A holder is wanted for one 6.35 × 31.8 mm control fuse, 250 V, on a painted steel bracket. Take x along the fuse from its middle, and z from the bracket's front face.

- A 1.5 mm insulating sheet lies on the bracket. Sheet and bracket (also 1.5) have a 5.5 mm hole at x 14. An M3 nut is fixed in the bracket at x 0.
- Two bronze clips, 0.4 thick, sit on z 8 and hold the fuse with its axis 5.5 above that. An M2 screw at x ±12.5 holds each one.
- Each clip's tail runs out to an M4 wire screw at x ±22.5. The tail has a slot, 2.6 wide, at x 16.4 to 18.
- The fuse must not slide out endways, and the holder must not turn when the wire screws are tightened.
- Live metal must stay insulated from the bracket.
- 3,000 a year.

Turning and insulation settle the shape. The block is bakelite, compression moulded round four brass inserts, 54 by 11 mm and 6.5 thick.

One M3 screw in the middle holds it, its head sunk to z 5 under the fuse. Alone, that screw would let the block swing when a wire screw is tightened. A 5 mm peg at x 14 therefore reaches through sheet and bracket and takes the torque.

The inserts are blind toward the bracket. The M4 ones are only 5.3 long and end 1.2 mm above the insulating sheet. Round them the block swells to 11.2 mm bosses, which leaves about half the insert's diameter as wall.

A post rises through each clip's slot as an end stop. The posts are 33 mm apart, so the 31.8 mm fuse has 1.2 mm of play. Two low fences along the middle, 7.8 mm apart, flank the fuse's body.

The model, in FreeCAD:

```python
"""Fuse block. Holder 6x32, with a moulded stop at each end of the fuse. Its inserts are blind toward the bracket, and a peg takes their screws' torque."""

import FreeCAD as App
import Part
from FreeCAD import Vector
from math import radians, tan

SHEET = 1.5
M3_FREE = 3.4
DRAFT = 0.6
SIDES = (1, -1)
HOLDER_HALF = (27, 5.5)
HOLDER_STOP = (16.5, 17.9)
HOLDER_FENCE = (3.9, 5.3)
HOLDER_SHEET, HOLDER_SEAT, HOLDER_TOP, HOLDER_CLIP, HOLDER_SCREW = 1.5, 5, 8, 12.5, 22.5
HOLDER_PEG = (14, 0)
HOLDER_PEG_D = 5
HOLDER_INSERT = (5.3, 4.8)
SMALL_FUSE_AXIS = 5.5
INSERT_SIZES = {2: (3.2, 4, 3.3), 2.5: (3.8, 5.5, 4.8), 3: (4.2, 4, 4), 4: (5.5, 7, 6), 5: (6.5, 8.5, 7.5)}  # by thread: diameter, length, depth of the thread
INSERT_BOSS = 2 * INSERT_SIZES[4][0] + 0.2
ORIGIN = (0, 0)


def span(half, middle=0):
    return middle - half, middle + half


def on_side(side, limits):
    return sorted(side * limit for limit in limits)


def outline(x, y, z, r=0):
    """A rectangle between the given limits, with corners of radius r."""
    if not r:
        corners = [Vector(x[0], y[0], z), Vector(x[1], y[0], z), Vector(x[1], y[1], z), Vector(x[0], y[1], z)]
        return Part.makePolygon(corners + corners[:1])
    centres = [(x[1] - r, y[1] - r), (x[0] + r, y[1] - r), (x[0] + r, y[0] + r), (x[1] - r, y[0] + r)]
    arcs = [Part.makeCircle(r, Vector(*c, z), Vector(0, 0, 1), 90 * i, 90 * (i + 1)) for i, c in enumerate(centres)]
    edges = []
    for arc, following in zip(arcs, arcs[1:] + arcs[:1]):
        edges += [arc, Part.makeLine(arc.Vertexes[-1].Point, following.Vertexes[0].Point)]
    return Part.Wire(edges)


def block(x, y, z, draft=0, r=0):
    """A rectangular pad between the given limits, narrowing upward by the draft."""
    inset = (z[1] - z[0]) * tan(radians(draft))
    foot = outline(x, y, z[0], r)
    top = outline((x[0] + inset, x[1] - inset), (y[0] + inset, y[1] - inset), z[1], r - inset if r else 0)
    return Part.makeLoft([foot, top], True, True)


def boss(at, d, z, draft=0):
    """A round pad of diameter d at z[0]."""
    height = abs(z[1] - z[0])
    radii = [d / 2, d / 2 - height * tan(radians(draft))]
    base = Vector(*at, min(z))
    if draft:
        return Part.makeCone(*(radii if z[1] > z[0] else radii[::-1]), height, base)
    return Part.makeCylinder(d / 2, height, base)


def cored(at, d, z):
    """A moulded hole that opens at z[0] and narrows to d at z[1]."""
    return boss(at, d, z[::-1], -DRAFT)


def insert_body(thread, length=None):
    """The outside of an insert, with the groove that anchors it."""
    outer, length = INSERT_SIZES[thread][0], length or INSERT_SIZES[thread][1]
    mouth, groove, end = [
        boss(ORIGIN, d, z)
        for d, z in ((outer, (0, 2.5 - length)), (outer - 0.5, (2.5 - length, 1.3 - length)), (outer, (1.3 - length, -length)))
    ]
    return mouth.multiFuse([groove, end])


def fuse_insert_bodies():
    """The room that the moulding leaves for its inserts."""
    clips = [insert_body(2).translated(Vector(x, 0, HOLDER_TOP)) for x in span(HOLDER_CLIP)]
    screws = [insert_body(4, HOLDER_INSERT[0]).translated(Vector(x, 0, HOLDER_TOP)) for x in span(HOLDER_SCREW)]
    return clips + screws


body = block(*map(span, HOLDER_HALF), (HOLDER_SHEET, HOLDER_TOP), DRAFT, r=2)
# The seam of each end boss lies inside the block
end_boss = boss((-HOLDER_SCREW, 0), INSERT_BOSS, (HOLDER_SHEET, HOLDER_TOP), DRAFT)
pads = [end_boss, end_boss.rotated(Vector(0, 0, 0), Vector(0, 0, 1), 180)]
pads.append(boss(HOLDER_PEG, HOLDER_PEG_D, (HOLDER_SHEET, -SHEET), DRAFT))
for s in SIDES:
    pads.append(block(on_side(s, HOLDER_STOP), span(1.2), (HOLDER_TOP, HOLDER_TOP + SMALL_FUSE_AXIS + 0.5), DRAFT))
    pads.append(block(span(8), on_side(s, HOLDER_FENCE), (HOLDER_TOP, HOLDER_TOP + 4), DRAFT))
body = body.multiFuse(pads).removeSplitter()

for room in fuse_insert_bodies():
    body = body.cut(room)
body = body.cut(cored(ORIGIN, M3_FREE, (HOLDER_TOP, HOLDER_SHEET)))
body = body.cut(cored(ORIGIN, 6, (HOLDER_TOP, HOLDER_SEAT)))

result = body
Part.show(result)
```
